This yoke bridges the pan servo of a camera head and carries the tilting camera above it. Heights are from the underside of the turning base, whose sides are 38.2 mm apart; each has two M3 threads, 14 mm apart, 5 mm up. The servo stands between them, 20 mm wide, and its top is 48 mm up. Two bracket feet rest at 51 mm, each on two M3 screws 14 mm apart, in rows 14 mm to the left and right of the middle. A cable junction on the left side takes two M3 screws, 14 mm apart, 18 mm up. A fixed flange passes 0.8 mm below the base. The camera and its tilt drive weigh at most 0.6 kg, and a bump may throw them sideways with 18 N, 92 mm up. It works in wet caves; one is needed a year.

A strip bent to an inverted U spans the servo with one piece and leaves its ends open to air. It is laser-cut from 1.9 mm 5052, bent twice, drilled and anodised black. The top's underside is then 49.1 mm up, 1.1 mm above the servo.

The strip is 25 mm wide, enough for screw pairs 14 mm apart with sound edges. In a sideways bump each leg takes 9 N. Treated as a plain cantilever from its screws to the load, 87 mm, it sees 0.78 N m at the screws. Their two 3.4 mm holes leave 18.2 mm of the width there, a section of 11 mm³, so the stress is 71 MPa. That is far below the sheet's yield, so thicker metal would only add weight high up.

The legs stop 0.5 mm above the base's underside, clear of the fixed flange, and their corners are rounded to 4 mm. The holes for the feet and the junction are drilled after bending, so bending errors do not move them.

The model, in build123d:

```python
"""Pan yoke. Origin on the base's turning axis, 102 mm below the base's underside; x points forward, y to the left."""

import math
from functools import cache
from build123d import *

X, Y, Z = Vector(1, 0, 0), Vector(0, 1, 0), Vector(0, 0, 1)
SIDES = (1, -1)  # front, rear
CLEARANCE = {2.5: 2.9, 3: 3.4, 4: 4.5, 5: 5.5, 6: 6.6, 8: 8.4}
LEAD = 0.5  # the legs stop so far above the base's underside
THICK = 1.9
PAN_BASE_Z = 102
YOKE_W, PAN_YOKE_HALF, PAN_YOKE_TOP, PAN_YOKE_SCREW_Z, YOKE_SCREW_X = 25, 21, 153, 107, 7
PAN_BASE_HALF = PAN_YOKE_HALF - THICK
SERVO_FOOT_Y = -14
PIVOT_FOOT_Y = 14
JUNCTION_SCREW_Z = 120


def outline(points):
    """A polygon; a third number rounds that corner, or chamfers it if negative."""
    with BuildSketch(mode=Mode.PRIVATE) as sketch:
        with BuildLine():
            Polyline([p[:2] for p in points], close=True)
        make_face()
        for x, y, size in (p for p in points if len(p) == 3):
            corner = sketch.vertices().sort_by_distance((x, y, 0))[0]
            fillet(corner, size) if size > 0 else chamfer(corner, -size)
    return sketch.sketch


def half_section(points):
    """The section of a round piece from (diameter, z) points, to be revolved about Z."""
    return Plane.XZ * outline([(p[0] / 2, *p[1:]) for p in points])


def bored(at, along, d, depth, **more):
    """One row of a hole table; the depth is that of the full diameter."""
    return {"at": tuple(at), "along": tuple(along), "d": d, "depth": depth, **more}


def sheet_hole(at, along, d=CLEARANCE[3]):
    """A hole that is drilled through sheet, after any bending."""
    return bored(at, along, d, THICK + 0.1)


def drills(table):
    """What the drills and taps of a hole table take away."""
    cutters = []
    for h in table:
        d, depth = h.get("ream", h["d"]), h["depth"]
        mouth = [(h["tap"], 0), (h["tap"], h["tap_depth"]), (d, h["tap_depth"])] if "tap" in h else [(d, 0)]
        shape = Solid.revolve(half_section([(0, -0.5), (mouth[0][0], -0.5), *mouth[1:], (d, depth), (0, depth + 0.3 * d)]).face(), 360, Axis.Z)
        cutters.append(Plane(h["at"], z_dir=h["along"]).location * shape)
    return cutters


def channel_section(web, reach, half, t):
    """Sheet bent to a U: the x of its web's inner face, the x where the legs end, and half the inner width."""
    back = web + math.copysign(t, web - reach)
    return outline([(reach, half), (web, half, t), (web, -half, t), (reach, -half), (reach, -half - t), (back, -half - t, 2 * t),
                    (back, half + t, 2 * t), (reach, half + t)])


SERVO_FOOT_SCREWS = [(s * YOKE_SCREW_X, SERVO_FOOT_Y) for s in SIDES]
PIVOT_FOOT_SCREWS = [(s * YOKE_SCREW_X, PIVOT_FOOT_Y) for s in SIDES]
JUNCTION_SCREW_X = [s * YOKE_SCREW_X for s in SIDES]
PAN_YOKE_HOLES = [sheet_hole((x, y, PAN_YOKE_TOP), -Z) for x, y in SERVO_FOOT_SCREWS + PIVOT_FOOT_SCREWS] \
    + [sheet_hole((x, PAN_YOKE_HALF, JUNCTION_SCREW_Z), -Y) for x in JUNCTION_SCREW_X]


@cache
def make_pan_yoke():
    with BuildPart() as yoke:
        section = channel_section(PAN_YOKE_TOP - THICK, PAN_BASE_Z + LEAD, PAN_BASE_HALF, THICK)
        extrude(Plane(Vector(), Z, -X) * section, YOKE_W / 2, both=True)
        fillet(yoke.edges().filter_by(Axis.Y).group_by(Axis.Z)[0], 4)
        with Locations(*[Plane.XZ.shift_origin((s * YOKE_SCREW_X, 0, PAN_YOKE_SCREW_Z)) for s in SIDES]):
            Hole(CLEARANCE[3] / 2)
        add(drills(PAN_YOKE_HOLES), mode=Mode.SUBTRACT)
    return yoke.part


result = make_pan_yoke()
```
